This plate closes the tail end of a ball screw slide, carries the screw's tail bearing and stops the carriage. The base's end is 76.2 x 46.5 mm; from the middle of its underside, the screw axis is 32.5 up, M4 threads are at ±31.5, 5.5 and 41 up, and 3 mm pins stand out 5 mm at ±24, 4.5 up. The bearing, 19 x 6, starts 0.5 mm beyond the base; it must slide as the screw warms, yet stay with the plate before assembly. The screw ends 8.5 mm beyond the base, with a circlip fitted from outside. The plate must be shifted into line with the nut before tightening. Two rubber bumpers, 13 mm wide, strike about 11 mm each side of the axis and 20.5 to 28 up, with 1.9 kN in all; their upper inner corners are bevelled by 5 mm to clear the bearing. M3 square nuts must still enter the base's side slots, 25 up. A cover clamp needs M3 at ±18 on top. 300 a year.

A 9 mm plate of 6061-T6 covers the screw's 8.5 mm end. The bearing pocket is milled from the inner side, 19.01 across and 7 deep, so a 6 mm ring starting 0.5 mm in can float 0.5 each way. Two M4 button heads at ±12.8 overlap the ring by 0.5 mm and keep it in. They reach down to 28.7 up, so the bumpers land 0.7 mm below them. A 13 mm window behind lets a sleeve press the inner ring home and the circlip go on.

The bumpers try to bow the plate outward between its screws: 950 N × 20.5 mm = 19.5 N m. Through the pocket, 27 mm of full thickness is left, so the stress is about 53 MPa, well below yield.

Pin holes of 3.4 mm let the plate shift 0.2 mm each way before tightening. Side notches, 5 deep and 8 high, keep the switch slots open. Pocket, pin holes and inner face are cut in one set-up, so they agree.

The model, in FreeCAD:

```python
"""Far plate."""

import FreeCAD as App
import Part
from FreeCAD import Vector

M2, M2_5, M3, M4, M5 = 2, 2.5, 3, 4, 5
PITCH = {M2: 0.4, M2_5: 0.45, M3: 0.5, M4: 0.7, M5: 0.8, 8: 1, 20: 1}
CLEARANCE = {M2: 2.2, M2_5: 2.9, M3: 3.4, M4: 4.5}
MOUTH = 0.3  # lead-in of holes and bores
POINT = 0.18  # height of a 140 degree drill point, over its diameter
DOWEL_DEPTH = 5.5
BASE_W = 76.2
CORNER = 1
BASE_H = 46.5
TEE_Z = 25
END_SCREWS = [(side * 31.5, z) for side in (1, -1) for z in (5.5, 41)]
END_DOWELS = [(side * 24, 4.5) for side in (1, -1)]  # the base's pins, which carry the plate until it is set by the nut and screwed tight
END_DOWEL_HOLE = 3.4  # lets the plate float on the pins, so that its bearing comes into line with the nut
AXIS_Z = 32.5  # height of the screw
FAR_T = 9
END_BEVEL = 0.6
END_LIFT = 0.4
NOTCH_W, NOTCH_DEPTH, NOTCH_R = 8, 5, 3.5  # let nuts into the T-slots through the far plate
COVER_Y = 18
COVER_FAR = 5
COVER_THREAD = 6
TAIL_OD = 19
TAIL_W = 6
TAIL_FLOAT = 0.5
TAIL_WINDOW = 13
TAIL_SEAT = TAIL_OD + 0.01
KEEPER_Y = 12.8  # button heads that overlap the tail bearing's outer ring


def turned(profile):
    """The solid that a profile of (radius, z) gives about Z."""
    points = [Vector(r, 0, z) for r, z in profile]
    section = Part.Face(Part.makePolygon(points + points[:1]))
    return section.revolve(Vector(0, 0, 0), Vector(0, 0, 1), 360)


def finished_hole(d, depth, drill, drill_depth, mouth):
    """A hole into -Z, finished to d as far as depth, with its lead-in and the drill's point below."""
    return turned([(0, 0), (d / 2 + mouth, 0), (d / 2, -mouth), (d / 2, -depth), (drill / 2, -depth),
                   (drill / 2, -drill_depth), (0, -drill_depth - POINT * drill)])


def tapped_hole(d, depth, mouth=MOUTH):
    return finished_hole(d, depth, d - PITCH[d], depth + 3 * PITCH[d], mouth)


def drilled_blind(d, depth):
    """With a lead-in."""
    r = d / 2
    return turned([(0, 0), (r + MOUTH, 0), (r, -MOUTH), (r, -depth), (0, -depth - POINT * d)])


def holes(part, tool, points, normal):
    """Takes the tool out of the part at each point of a face that looks along normal."""
    turn = App.Rotation(Vector(0, 0, 1), Vector(*normal))
    return part.cut([tool.transformed(App.Placement(Vector(*point), turn).toMatrix()) for point in points])


def through_holes(part, d, points):
    """Drills the plate along X at each (y, z)."""
    return part.cut([Part.makeCylinder(d / 2, FAR_T, Vector(0, y, z), Vector(1, 0, 0)) for y, z in points])


def end_blank(thickness):
    """A plate with the base's outline, but END_LIFT short of the underside on which the slide is mounted, from x = 0 to its bevelled outer face at x = thickness."""
    w, low, high, c = BASE_W / 2, END_LIFT, BASE_H, CORNER
    corners = [(-w + c, low), (w - c, low), (w, low + c), (w, high - c),
               (w - c, high), (-w + c, high), (-w, high - c), (-w, low + c)]
    points = [Vector(0, y, z) for y, z in corners]
    outline = Part.Face(Part.makePolygon(points + points[:1]))
    plate = outline.extrude(Vector(thickness, 0, 0))
    return plate.makeChamfer(END_BEVEL, [e for e in plate.Edges if abs(e.CenterOfMass.x - thickness) < 0.001])


bore, depth, window = TAIL_SEAT / 2, TAIL_W + 2 * TAIL_FLOAT, TAIL_WINDOW / 2
part = end_blank(FAR_T)
part = holes(part, turned([(0, 0), (bore + MOUTH, 0), (bore, -MOUTH), (bore, -depth), (window, -depth), (window, -FAR_T), (0, -FAR_T)]), [(0, 0, AXIS_Z)], (-1, 0, 0))
part = through_holes(part, CLEARANCE[M4], END_SCREWS)
part = holes(part, drilled_blind(END_DOWEL_HOLE, DOWEL_DEPTH), [(0, y, z) for y, z in END_DOWELS], (-1, 0, 0))
part = through_holes(part, M4, [(i * KEEPER_Y, AXIS_Z) for i in (1, -1)])
part = holes(part, tapped_hole(M3, COVER_THREAD), [(COVER_FAR, i * COVER_Y, BASE_H) for i in (1, -1)], (0, 0, 1))
for y in (BASE_W / 2, -BASE_W / 2):
    notch = Part.makeBox(FAR_T, 2 * NOTCH_DEPTH, NOTCH_W, Vector(0, y - NOTCH_DEPTH, TEE_Z - NOTCH_W / 2))
    notch = notch.makeFillet(NOTCH_R, [e for e in notch.Edges if abs(e.CenterOfMass.x - FAR_T / 2) < 0.001])
    part = part.cut(notch)

result = part
Part.show(result)
```
